Half a turn of a hand knob, at up to 2.5 N·m, must drive this stem 0.5 mm forward against about 900 N to shut a clean gas valve, with 0.6 mm more in reserve as the seat wears. From the plastic button that it presses on, a 303 stainless bonnet has a 10 mm bore up to a shoulder at 3 mm, which stops the stem when open, and then an M8×1 thread to 16.9 mm; the knob's hub, with a 5 mm square hole, spans 18 to 24.5 mm, topped by a 0.8 mm washer and a 5 mm high M4 nut, with the knob's face disc at 32.5 mm. The thread runs dry, outside the gas, and the annual need is 1,000.

A loaded dry thread in 303 would seize if the stem were also 303. I take 17-4PH, a harder and unlike steel, turned from bar, and silver the thread as a dry lubricant.

The 9.6 mm head is 3 mm thick, so it rests on the bonnet's shoulder when the valve is open and the stem cannot be screwed out. A 1 mm chamfer leaves a 7.6 mm flat on the button, which keeps the friction radius small.

The M8×1 thread runs from 5 to 18 mm. Its pitch gives 0.5 mm in half a turn, and its 2.5° lead angle holds by friction. The hub starts 1.1 mm above the bonnet's thread, which covers stroke and reserve.

The 5 mm square sees about 96 MPa at 2.5 N·m. It ends 0.8 mm below the hub's top, so the M4 nut clamps the hub. The end at 31.7 mm stays under the disc.

CAD program (build123d, mm):

```python
"""Valve stem."""

from collections import namedtuple
from build123d import *

Thread = namedtuple("Thread", "d pitch lo hi relief", defaults=[None])
Stem = namedtuple("Stem", "thread collar square hub hub_d end")
HUB_PROUD = 0.8
THRUST_D = 10
VALVE_STEM = Stem(Thread(8, 1, 5, 18, 6.6), 3, 5, 6.5, 10, Thread(4, 0.7, 25.2, 31.7, 3))


def half_section(*corners):
    """Sketch to revolve, through (diameter, z). A third number rounds that corner, or chamfers it if negative."""
    with BuildSketch(Plane.XZ) as sketch:
        Polygon(*[(d / 2, z) for d, z, *_ in corners], align=None)
        for d, z, size in (c for c in corners if len(c) == 3):
            corner = sketch.vertices().sort_by_distance((d / 2, z))[0]
            (fillet if size > 0 else chamfer)(corner, abs(size))
    return sketch.sketch.face()


def flats(across, z, height, count=2, turn=0):
    """What a cutter takes off to leave flats, here the four of the hub's square."""
    with BuildPart() as cut:
        with Locations((0, 0, z)), PolarLocations(across / 2, count, turn):
            Box(10, across, height, align=(Align.MIN, Align.CENTER, Align.MIN))
    return cut.part


stem = VALVE_STEM
foot = [(0, 0), (THRUST_D - 0.4, 0, -1), (THRUST_D - 0.4, VALVE_STEM.collar)]

t, end, top = stem.thread, stem.end, stem.thread.hi + stem.hub - HUB_PROUD
with BuildPart() as spindle:
    revolve(half_section(
        *foot, (t.relief, stem.collar), (t.relief, t.lo), (t.d, t.lo), (t.d, t.hi - 0.8), (t.relief, t.hi),
        (t.relief, top), (end.relief, top), (end.relief, end.lo), (end.d, end.lo), (end.d, end.hi, -0.6), (0, end.hi)))
    add(flats(stem.square, t.hi, stem.hub, 4), mode=Mode.SUBTRACT)

result = spindle.part
```
